- Takes the drive from a small brushed motor into the first wheel of a steering servo.
- Datum: the motor's front face.
- Shaft: 1.0 mm over a straight knurl, ends at 2.3. The motor's bush, 4 mm across, ends at 1.0.
- Wheel: plain nylon, 40 teeth, module 0.3, 20°, profile shift −0.5, tips 12.3 mm; centres 7.2 mm, ratio 5:1, total backlash 0.05 mm. Its 0.8 mm face floats between 1.13 and 2.13.
- Room: 4 mm across, closed at 2.6.
- 1.65 mN m at stall, 14,000 rpm free, reversing often, greased.
- 100,000 a year.

Five to one against 40 teeth means 8 teeth. So few would be badly undercut, so I shift the profile by +0.5 module, which the wheel's −0.5 matches at standard centres. Full teeth would then reach 0.3 × (8 + 2 + 1) = 3.3 mm and run to a point, so I stop the tips at 3.2 mm, which leaves them a land of 0.09 mm.

Brass suits a part this small: it turns and hobs cleanly, and runs well on nylon. The blank is turned, drilled and parted off bar, then hobbed. The load is slight, 1.65 mN m / 1.2 mm = 1.4 N at the teeth.

A bore of 0.95 presses onto the 1.0 mm knurl, with 0.5 mm of brass left under the tooth roots. A countersink at the motor end starts it straight. At 1.2 mm long it ends flush with the shaft, clears the bush by 0.1 and covers the wheel's whole float. Small chamfers take the burrs off the tooth ends.

The part in CadQuery (millimetres):

```python
"""Motor pinion. Its motor end lies at z = 0, which is 1.1 mm out from the motor's front face; +z points away from the motor."""

import math
import cadquery as cq

PIN_CENTRES = 7.2
TIP_CLEARANCE = 0.25
STAGE_1 = dict(
    module=0.3,
    pinion=8,
    pressure_angle=20,
    centres=PIN_CENTRES,
    shift=0.5,
    pinion_tip=3.2,
    wheel_tip=12.3,
    backlash=0.05,
)
PINION_W, PINION_BORE, PINION_MOUTH, PINION_CHAMFER = 1.2, 0.95, 1.15, 0.1


def involute(angle):
    return math.tan(angle) - angle


def teeth(stage, count, shift, tip_d, mate_tip_d, turn):
    """Involute teeth whose flanks blend into one full arc at the root; one of them points along the angle turn."""
    module, alpha = stage["module"], math.radians(stage["pressure_angle"])
    base_r, tip_r = module * count / 2 * math.cos(alpha), tip_d / 2
    root_r = stage["centres"] - mate_tip_d / 2 - module * TIP_CLEARANCE
    half_at_base = (math.pi / 2 + 2 * shift * math.tan(alpha) - stage["backlash"] / module / 2) / count + involute(alpha)

    def pressure(r):
        return math.acos(min(base_r / r, 1))

    def half(r):
        return math.degrees(half_at_base - involute(pressure(r)))

    def arc_bottom(r):
        """The lowest radius of the arc that is tangent to both flanks of a gap at r."""
        gap = math.pi / count - math.radians(half(r))
        return r * (math.cos(gap) - math.sin(gap) * math.tan(math.pi / 4 - (gap + pressure(r)) / 2))

    def point(r, angle):
        return r * math.cos(math.radians(angle)), r * math.sin(math.radians(angle))

    foot_r = root_r
    for halving in range(1, 25):
        foot_r += math.copysign(module / 2 ** halving, root_r - arc_bottom(foot_r))
    radii = [foot_r + (tip_r - foot_r) * (k / 4) ** 1.5 for k in range(5)]
    pitch = 360 / count
    plan = cq.Workplane("XY").moveTo(*point(foot_r, turn - half(foot_r)))
    for middle in (turn + k * pitch for k in range(count)):
        plan = (
            plan.spline([point(r, middle - half(r)) for r in radii[1:]], includeCurrent=True)
            .threePointArc(point(tip_r, middle), point(tip_r, middle + half(tip_r)))
            .spline([point(r, middle + half(r)) for r in radii[-2::-1]], includeCurrent=True)
            .threePointArc(point(root_r, middle + pitch / 2), point(foot_r, middle + pitch - half(foot_r)))
        )
    return plan.close()


def pinion_teeth(stage, toward):
    """A stage's pinion, with a tooth toward its wheel."""
    return teeth(stage, stage["pinion"], stage["shift"], stage["pinion_tip"], stage["wheel_tip"], toward)


blank = (
    cq.Workplane("XY")
    .circle(STAGE_1["pinion_tip"] / 2)
    .extrude(PINION_W)
    .faces("|Z")
    .edges()
    .chamfer(PINION_CHAMFER)
)
pinion = (
    pinion_teeth(STAGE_1, 0)
    .extrude(PINION_W)
    .intersect(blank)
    .faces("<Z")
    .workplane(origin=(0, 0, 0))
    .cskHole(PINION_BORE, PINION_MOUTH, 90)
)

result = pinion
```
